The elevon servo in a search drone's left wing has to come out from below for repair, through an opening of 64 x 54 mm with 4 mm corners, which needs a removable closure, 50 a year. From the opening's middle, s outboard and t aft, a frame inside, open over the middle 49 x 49 mm, offers a flat seat with screw holes for 2.2 mm tapping screws at s -28 and 28, t -20 and 20; the servo's lugs, with holes at s -5, t -19 and 19, are to sit 6.2 mm above that seat and the underside of its case 2.2 mm above it, and its arm, 3 mm thick and 6 mm wide, swings 25 degrees each way in the plane s 15 about an axis at t 7, 7.2 mm above the seat, reaching 16 mm down to a pushrod outside, at s 19. A stalled servo pulls on the rod with 56 N.

Since the servo must come out through this opening, the cover carries it. Once the pushrod is off its arm, four screws release cover and servo together, and the servo can be changed on the bench.

Two posts, 5.6 mm across, rise to the lugs, 6.2 mm above the seat and 4.7 mm above the thick middle of the plate. At stall each takes 28 N along the rod. The rod runs 24 mm to one side of the lugs, which adds 56 x 24 / 38 = 35 N across it, 45 N together. The foot then sees 45 x 4.7 / 17 mm³ = 12 MPa, well under half of what sintered PA12 stands. Their 1.7 mm holes for tapping screws end 1.5 mm short of the outer face, so the outside stays closed.

The plate is 63 x 53 mm and 1.5 mm thick at its rim, with 0.5 mm of gap all round. Its four screw holes are 2.5 mm, clear of the 2.2 mm screws.

Under the posts, 1.5 mm would be too weak. At stall a post's foot, 2.8 mm in radius, bends the plate with 45 x 6.2 = 279 N mm, which makes 279 / (2 x 3.14 x 2.8) = 15.9 N mm per mm and, in 1.5 mm, 6 x 15.9 / 1.5² = 42 MPa, close to the 48 MPa at which sintered PA12 breaks. So the plate is thickened on its inside to 3 mm over the middle 48 x 48 mm, where the same bending makes 6 x 15.9 / 3² = 11 MPa. The rod also runs 15 mm below the lugs, which adds 56 x 15 / 38 = 22 N of push or pull in each post. Between the cover's screws, 23 and 33 mm to either side, this bends the post's half of the thick middle, 24 mm wide, with 22 x 23 x 33 / 56 = 298 N mm, or 6 x 298 / (24 x 3²) = 8 MPa. Together that is 19 MPa, under half of the 48 MPa. The thick middle leaves 0.5 mm to the frame and 0.7 mm under the servo's case.

The arm needs a slot. At the cover's outer face, 8.7 mm below the axis, it sweeps about 7.4 mm to each side. A slot 22 mm long with round ends leaves about 3 mm at each end, and a width of 5 mm leaves 1 mm beside the arm. Plate and posts print as one piece, without a tool.

The part in FreeCAD (millimetres):

```python
"""Left servo cover.

The origin is on the elevon's hinge axis, at the elevon's inboard end: x runs outboard along the hinge, y aft and z up.
The opening's middle is at x 45, y -102, and the frame's seat at z -7.2.
"""

import FreeCAD as App
import Part
from FreeCAD import Vector

PLATE_THICK = 1.5
PAD_SIZE, PAD_THICK = 48, 1.5  # thickens the plate under the posts, inside the frame's opening
HORN_AT = 60
HORN_THICK = 3
ROD_LONG = 95
LUG_THICK = 2
SERVO_BAY, SERVO_BAY_AT, COVER_Z = (64, 54), (45, -102), -7.2  # the opening, its middle, and the level of the frame's seat
COVER_SCREWS = [(SERVO_BAY_AT[0] + s, SERVO_BAY_AT[1] + t) for s in (28, -28) for t in (20, -20)]
SERVO_SCREWS = [(40, SERVO_BAY_AT[1] + t) for t in (19, -19)]


def rounded_plate(length, width, thick, z):
    """A plate with 4 mm corners, centred on the opening, with its underside at z."""
    corner = Vector(SERVO_BAY_AT[0] - length / 2, SERVO_BAY_AT[1] - width / 2, z)
    box = Part.makeBox(length, width, thick, corner)
    return box.makeFillet(4, [e for e in box.Edges if e.BoundBox.ZLength > thick / 2])


def slot(length, width, height, base):
    """An upright slot, long in y, with the middle of its underside at base."""
    r = width / 2
    s = length / 2 - r
    a, b = base + Vector(r, -s, 0), base + Vector(r, s, 0)
    c, d = base + Vector(-r, s, 0), base + Vector(-r, -s, 0)
    wire = Part.Wire([
        Part.LineSegment(a, b).toShape(),
        Part.Arc(b, base + Vector(0, s + r, 0), c).toShape(),
        Part.LineSegment(c, d).toShape(),
        Part.Arc(d, base + Vector(0, -s - r, 0), a).toShape(),
    ])
    return Part.Face(wire).extrude(Vector(0, 0, height))


def make_left_servo_cover():
    plate = rounded_plate(SERVO_BAY[0] - 1, SERVO_BAY[1] - 1, PLATE_THICK, COVER_Z - PLATE_THICK)
    pad = rounded_plate(PAD_SIZE, PAD_SIZE, PAD_THICK, COVER_Z)
    cover = plate.fuse(pad).removeSplitter()
    posts = [Part.makeCylinder(2.8, -LUG_THICK / 2 - COVER_Z, Vector(x, y, COVER_Z)) for x, y in SERVO_SCREWS]
    cover = cover.multiFuse(posts).removeSplitter()

    cuts = [Part.makeCylinder(0.85, 20, Vector(x, y, COVER_Z)) for x, y in SERVO_SCREWS]
    cuts += [Part.makeCylinder(1.25, 30, Vector(x, y, -15)) for x, y in COVER_SCREWS]
    cuts.append(slot(22, HORN_THICK + 2, 20, Vector(HORN_AT, -ROD_LONG, -20)))
    return cover.cut(cuts).removeSplitter()


result = make_left_servo_cover()
Part.show(result)
```
